This middle section of a model-aircraft servo's housing carries the motor, position sensor and gear axles. Sizes in mm; x from mid-length, z from the housing's base.

- Neighbours' outline 16 × 8.4. Cap below z 5.7, cover above z 9.5; both 14.8 × 7.2 inside.
- Motor 6 × 8 with 2.04 pinion at x −4.225, top at z 8.9, from below.
- Sensor 6.2 × 2.3 at x 3.8, top at z 8, from below; 0.8 shaft, key 0.7 × 0.4 toward +y.
- Fixed steel pin 0.8 × 6 at x −0.4, foot at z 7.2.
- Wheels: 6.2 across on the pin from z 9.2; 6.95 across on the sensor shaft from z 10.1.
- Keep tooth forces (8 N) and axial pushes off the sensor.
- The cap is open beyond x 6.9 above z 2.2, with a slot, 4.3 wide narrowing to 4.1, down to its floor at z 0.6 for a 3.8 × 0.75 ribbon.
- 1 mm screws pass at (7, −3.2) and (−7, 3.2). In the cover, columns of radius 0.9 and 1 round them fill those corners; the cap has the second column too.
- Damp air; 200,000 a year.

Parts enter from both sides, so the piece is a shell with a deck across it. I mould it in PA6, which fills thin walls.

Under the deck are two round seats. Their ribs are crushed by motor and sensor, which takes up the moulding's scatter. The pin's hole has ribs too.

Above, a well takes the lower wheel. A boss stands under each gear stack, 0.03 mm below its gear. The taller boss has a 0.82 mm bore from z 8 to about z 10.07. It guides the sensor's shaft, so tooth forces end in the deck, and it also takes an axial push.

A spigot 0.8 mm high places the cover with 0.03 mm of play a side. Two corner lips place the cap with 0.05 mm.

At the open end a leg reaches down to z 2.2 and closes the wall. Its tongue goes on to z 1.35. That leaves 0.75 mm above the cap's floor, which holds the ribbon down. A bar stands out 1 mm above the exit.

Above the leg the hollow under the deck ends at x 7.25, flush with the top of the leg's inner face. If it ran out to x 7.4, as the cover's and cap's rooms do, a 0.15 mm ledge on each side of the sensor's end pad would catch the core as it draws down. The wall there is 0.75 mm thick and clears the sensor, which ends at x 6.9.

The part in CadQuery (millimetres):

```python
"""Middle case."""

from math import copysign, cos, radians, sin, tan
import cadquery as cq

LENGTH, WIDTH = 16, 8.4
WALL = 0.6
CORNER_R = 0.6
EDGE_R = 0.2
ROOM_R, ROOT_R = 0.3, 0.15  # corners and floors inside
DRAFT, LEAST_DRAFT, SHUT_OFF_DRAFT = 1, 0.6, 3
JOINT_PLAY, SPIGOT_PLAY = 0.05, 0.03  # a side: round the cap's lips, and round the spigot that places the cover's bearings
LEAD_IN, FLARE = 0.3, 0.2  # length of a lead-in, and how far it widens a small bore a side
Z_CAP = 5.7
Z_DECK = 9.5
OUTPUT_X = 3.8
FIRST_STAGE = {"pinion": 11, "wheel": 40, "module": 0.15}
SECOND_STAGE = {"wheel": 45, "module": 0.15, "shift": 0.35, "wheel_addendum": 1}
LAST_STAGE = {"pinion": 10, "wheel": 32, "module": 0.2}
PIN_X = OUTPUT_X - LAST_STAGE["module"] * (LAST_STAGE["pinion"] + LAST_STAGE["wheel"]) / 2
MOTOR_X = PIN_X - FIRST_STAGE["module"] * (FIRST_STAGE["pinion"] + FIRST_STAGE["wheel"]) / 2
SCREW_X, SCREW_Y = 7, 3.2
UPPER_SCREW, LOWER_SCREW = (SCREW_X, -SCREW_Y), (-SCREW_X, SCREW_Y)
CLEARANCE_D = 1.1
COLUMN_R = {UPPER_SCREW: 0.9, LOWER_SCREW: 1}  # the upper one is slimmer, to clear the centre gear
LEG_X, Z_LEG = 6.9, 2.2
LEG_WALL = 0.75
GUARD_W, GUARD_REACH, GUARD_T, GUARD_R = 7.2, 1, 1, 0.35  # the bar over the cable exit
NOTCH_W, Z_TONGUE = 4, 1.35  # the cable way
LIP_H, LIP_LEG, LIP_T = 0.8, 1.3, 0.65
SPIGOT_H, SPIGOT_END_X, SPIGOT_LEG, WAIST_X, WAIST_L = 0.8, -2.2, 1.2, 1.3, 0.8
WELL_R, PINION_ROOM_R, Z_WELL, THRUST_BOSS_D, PIN_BOSS_D = 3.25, 1.3, 8.85, 1.8, 2.4
MOTOR_SEAT_W, POT_SEAT_W = 1.2, 2.6  # of the pads on the walls that make the two seats
FAST_WHEEL_T = 0.6
WHEEL_GAP = 0.3  # twice the end play of a stack
GEAR_FLOAT = 0.03
Z_BOTTOM_GEAR = 9.2
Z_CENTRE_GEAR = Z_BOTTOM_GEAR + FAST_WHEEL_T + WHEEL_GAP
AXLE_D, GEAR_BORE_D = 0.8, 0.82
PIN_L = 6
Z_PIN = 7.2
SEAT_PLAY, RIB_CRUSH = 0.01, 0.05  # a side
SEAT_RIB_R, AXLE_RIB_R = 0.4, 0.15
AXLE_RIBS, MOTOR_RIBS, POT_RIBS = (45, 135, 225, 315), (0, 90, 180, 270), (0, 73, 107, 180, 253, 287)  # their angles
MOTOR_D = 6
Z_MOTOR = 8.9
POT_D = 6.2
Z_POT = 8
POT_KEY_W = 0.7
POT_KEY_H = 0.4
ROOM_L, ROOM_W = LENGTH - 2 * WALL, WIDTH - 2 * WALL
UP = (True, True, False)
FROM_LEFT = (False, True, False)


def level(z, x=0, y=0):
    return cq.Workplane("XY", origin=(x, y, z))


def polar(r, angle):
    return r * cos(radians(angle)), r * sin(radians(angle))


def lean(height, draft=DRAFT):
    return height * tan(radians(draft))


def rounded(length, width, radius):
    return cq.Sketch().rect(length, width).vertices().fillet(radius)


def cone(x, z, bottom_r, top_r, height):
    return cq.Solid.makeCone(bottom_r, top_r, height, cq.Vector(x, 0, z))


def wheel_tip_radius(stage):
    """Wheels are shifted in."""
    return stage["module"] * (stage["wheel"] / 2 - stage["shift"] + stage["wheel_addendum"])


def ribbed_seat(x, z, height, d, rib_r, angles):
    """A seat for a round part of that diameter; the ribs take up the moulding's scatter and the nylon's swelling."""
    ribs = (
        level(z, x)
        .pushPoints([polar(d / 2 - RIB_CRUSH + rib_r, angle) for angle in angles])
        .circle(rib_r)
        .extrude(height)
    )
    return level(z, x).circle(d / 2 + SEAT_PLAY).extrude(height).cut(ribs)


def corner_patch(z, height, at, radius):
    """A round about a case screw that runs out square into its corner."""
    reach = 3 * radius
    x, y = (v + copysign(reach / 2 - radius, v) for v in at)
    return level(z, x, y).box(reach, reach, height, centered=UP).edges("|Z").fillet(radius)


def leg_zone():
    """The end of the cap that the middle case's leg takes, and the cable notch below it."""
    notch = (
        level(Z_LEG, ROOM_L / 2 - ROOM_R + WIDTH / 8)
        .rect(WIDTH / 4, NOTCH_W + 2 * lean(Z_LEG - WALL, SHUT_OFF_DRAFT))
        .extrude(Z_TONGUE - Z_LEG, taper=SHUT_OFF_DRAFT)
    )
    return (
        level(Z_CAP, LEG_X + WIDTH / 4)
        .rect(WIDTH / 2, 1.5 * WIDTH)
        .extrude(Z_LEG - Z_CAP, taper=SHUT_OFF_DRAFT)
        .union(notch)
    )


def lower_skin():
    """The outside below the cap's seam, shared by cap and leg."""
    return level(Z_CAP).placeSketch(rounded(LENGTH, WIDTH, CORNER_R)).extrude(-Z_CAP, taper=DRAFT)


def room_outline(z, height, screws):
    """The inside of the case's walls, with a column at each screw."""
    outline = level(z).box(ROOM_L, ROOM_W, height, centered=UP)
    for at in screws:
        outline = outline.cut(corner_patch(z, height, at, COLUMN_R[at]))
    return (
        outline.edges("|Z")
        .filter(lambda e: abs(e.Center().x) > ROOM_L / 2 - 1e-3 or abs(e.Center().y) > ROOM_W / 2 - 1e-3)
        .fillet(ROOM_R)
    )


def free_corners():
    """The two corners of the room that have no screw."""
    return [(side * ROOM_L / 2, side * ROOM_W / 2) for side in (-1, 1)]


def spigot_outline(z, height):
    """A wall round the motor end, a block on each side between the wheels, and one in the free corner at the cable end."""
    return (
        level(z, SPIGOT_END_X - LENGTH / 2)
        .box(LENGTH, WIDTH, height, centered=UP)
        .union(level(z, WAIST_X).box(WAIST_L, WIDTH, height, centered=UP))
        .cut(level(z).placeSketch(rounded(ROOM_L - 2 * WALL, ROOM_W - 2 * WALL, ROOM_R)).extrude(height))
        .cut(corner_patch(z, height, LOWER_SCREW, COLUMN_R[LOWER_SCREW] + ROOM_R / 2))
        .union(level(z, *free_corners()[1]).box(2 * SPIGOT_LEG, 2 * SPIGOT_LEG, height, centered=UP))
        .cut(level(z, OUTPUT_X).circle(wheel_tip_radius(SECOND_STAGE) + WHEEL_GAP / 2).extrude(height))
    )


def spigot():
    """It places the cover."""
    return (
        level(Z_DECK)
        .placeSketch(rounded(ROOM_L - 2 * SPIGOT_PLAY, ROOM_W - 2 * SPIGOT_PLAY, ROOM_R + EDGE_R))
        .extrude(SPIGOT_H, taper=LEAST_DRAFT)
        .faces(">Z")
        .edges()
        .chamfer(LEAD_IN)
        .intersect(spigot_outline(Z_DECK, SPIGOT_H))
    )


def lip_outline(z, height):
    """An angle in each free corner."""
    return (
        level(z)
        .pushPoints(free_corners())
        .box(2 * LIP_LEG, 2 * LIP_LEG, height, centered=UP)
        .cut(level(z).placeSketch(rounded(ROOM_L - 2 * LIP_T, ROOM_W - 2 * LIP_T, EDGE_R)).extrude(height))
    )


def lips():
    """They place the cap."""
    return (
        level(Z_CAP)
        .placeSketch(rounded(ROOM_L - 2 * JOINT_PLAY, ROOM_W - 2 * JOINT_PLAY, ROOM_R + EDGE_R))
        .extrude(-LIP_H, taper=LEAST_DRAFT)
        .faces("<Z")
        .edges()
        .chamfer(LEAD_IN)
        .intersect(lip_outline(Z_CAP - LIP_H, LIP_H))
    )


def seat_room():
    """The hollow under the deck, which leaves the roots of the lips, the pin's boss and the pads of both seats standing."""
    height = Z_MOTOR - Z_CAP
    inset = lean(height, LEAST_DRAFT)
    outline = room_outline(Z_CAP, height, (UPPER_SCREW, LOWER_SCREW)).cut(lip_outline(Z_CAP, height))
    for x, width in ((MOTOR_X, MOTOR_SEAT_W), (OUTPUT_X, POT_SEAT_W)):
        outline = outline.cut(
            level(Z_CAP)
            .pushPoints([(x, -ROOM_W / 2), (x, ROOM_W / 2)])
            .box(width, 3 * WALL, height, centered=UP)
        )
    outline = outline.cut(
        level(Z_CAP)
        .pushPoints([(-ROOM_L / 2, 0), (ROOM_L / 2, 0)])
        .box(3 * WALL, MOTOR_SEAT_W, height, centered=UP)
    )
    # The walls lean in towards the deck, and the pin's boss widens
    mouth = outline.faces("<Z").val().outerWire()
    top = mouth.offset2D(-inset, "intersection")[0].translate(cq.Vector(0, 0, height))
    room = cq.Workplane(obj=cq.Solid.makeLoft([mouth, top], True))
    room = room.cut(cone(PIN_X, Z_CAP, PIN_BOSS_D / 2, PIN_BOSS_D / 2 + inset, height))
    # The deck steps down under the gears' well
    room = room.cut(
        level(Z_POT, MOTOR_X - MOTOR_SEAT_W / 2).box(LENGTH, WIDTH, Z_DECK - Z_POT, centered=FROM_LEFT)
    )
    # At the cable end it carries on the leg's inner face, so that the core can draw down
    x_leg = LENGTH / 2 - LEG_WALL
    end = (
        cq.Workplane("XZ")
        .polyline([(x_leg, Z_CAP), (LENGTH / 2, Z_CAP), (LENGTH / 2, Z_MOTOR), (x_leg - inset, Z_MOTOR)])
        .close()
        .extrude(WIDTH, both=True)
    )
    return room.cut(end)


# The leg at the cable end; its tongue holds the ribbon down
leg_wall = LEG_WALL - lean(Z_CAP, LEAST_DRAFT)
case = (
    lower_skin()
    .intersect(leg_zone())
    .cut(
        level(0)
        .placeSketch(rounded(LENGTH - 2 * leg_wall, WIDTH - 2 * leg_wall, EDGE_R))
        .extrude(Z_CAP, taper=LEAST_DRAFT)
    )
)
case = case.union(
    level(Z_CAP).placeSketch(rounded(LENGTH, WIDTH, CORNER_R)).extrude(Z_DECK - Z_CAP, taper=LEAST_DRAFT)
)
case = case.union(
    level(Z_CAP, ROOM_L / 2 + (WALL + GUARD_REACH) / 2)
    .placeSketch(rounded(WALL + GUARD_REACH, GUARD_W, GUARD_R))
    .extrude(-GUARD_T, taper=DRAFT)
)
case = case.cut(seat_room()).union(spigot()).union(lips())

# Well for the gears, with a thrust boss under each stack; a push on the horn goes through the centre gear's hub into the taller one
well_h = Z_DECK + SPIGOT_H - Z_WELL
well = (
    room_outline(Z_WELL, well_h, (UPPER_SCREW,))
    .cut(spigot_outline(Z_WELL, well_h))
    .intersect(level(Z_WELL, SPIGOT_END_X).box(LENGTH, WIDTH, well_h, centered=FROM_LEFT))
    .union(level(Z_WELL, PIN_X).circle(WELL_R).extrude(well_h))
    .union(level(Z_WELL, MOTOR_X).circle(PINION_ROOM_R).extrude(well_h))
)
case = case.cut(well)
for x, z_gear in ((PIN_X, Z_BOTTOM_GEAR), (OUTPUT_X, Z_CENTRE_GEAR)):
    case = case.union(level(Z_WELL, x).circle(THRUST_BOSS_D / 2).extrude(z_gear - GEAR_FLOAT - Z_WELL))
# The upper screw's column has the bosses' radius, and its root is rounded with theirs
case = (
    case.edges("%CIRCLE")
    .filter(lambda e: abs(e.Center().z - Z_WELL) < 1e-3 and abs(e.radius() - THRUST_BOSS_D / 2) < 0.02)
    .fillet(ROOT_R)
)

# The pin's hole, and the bearing that keeps the tooth forces off the sensor
case = case.cut(ribbed_seat(PIN_X, Z_PIN, PIN_L, AXLE_D, AXLE_RIB_R, AXLE_RIBS))
case = case.cut(
    cone(PIN_X, Z_BOTTOM_GEAR - GEAR_FLOAT - LEAD_IN, AXLE_D / 2 - 2 * RIB_CRUSH, AXLE_D / 2 + FLARE, LEAD_IN)
)
case = case.cut(level(Z_POT, OUTPUT_X).circle(GEAR_BORE_D / 2).extrude(Z_CENTRE_GEAR - Z_POT))
case = case.cut(cone(OUTPUT_X, Z_POT, GEAR_BORE_D / 2 + FLARE, GEAR_BORE_D / 2, LEAD_IN))

# Seats of motor and potentiometer
for x, d, top, ribs in ((MOTOR_X, MOTOR_D, Z_MOTOR, MOTOR_RIBS), (OUTPUT_X, POT_D, Z_POT, POT_RIBS)):
    case = case.cut(ribbed_seat(x, Z_CAP, top - Z_CAP, d, SEAT_RIB_R, ribs))
    case = case.cut(cone(x, Z_CAP, d / 2 + FLARE / 2, d / 2 - 2 * RIB_CRUSH, 2 * LEAD_IN))
key_reach = POT_D / 2 + POT_KEY_H + JOINT_PLAY
case = case.cut(
    level(Z_CAP, OUTPUT_X, key_reach / 2).box(POT_KEY_W + 2 * JOINT_PLAY, key_reach, Z_POT - Z_CAP, centered=UP)
)

# Both screws pass right through
case = case.cut(level(0).pushPoints([UPPER_SCREW, LOWER_SCREW]).circle(CLEARANCE_D / 2).extrude(Z_DECK))

result = case
```
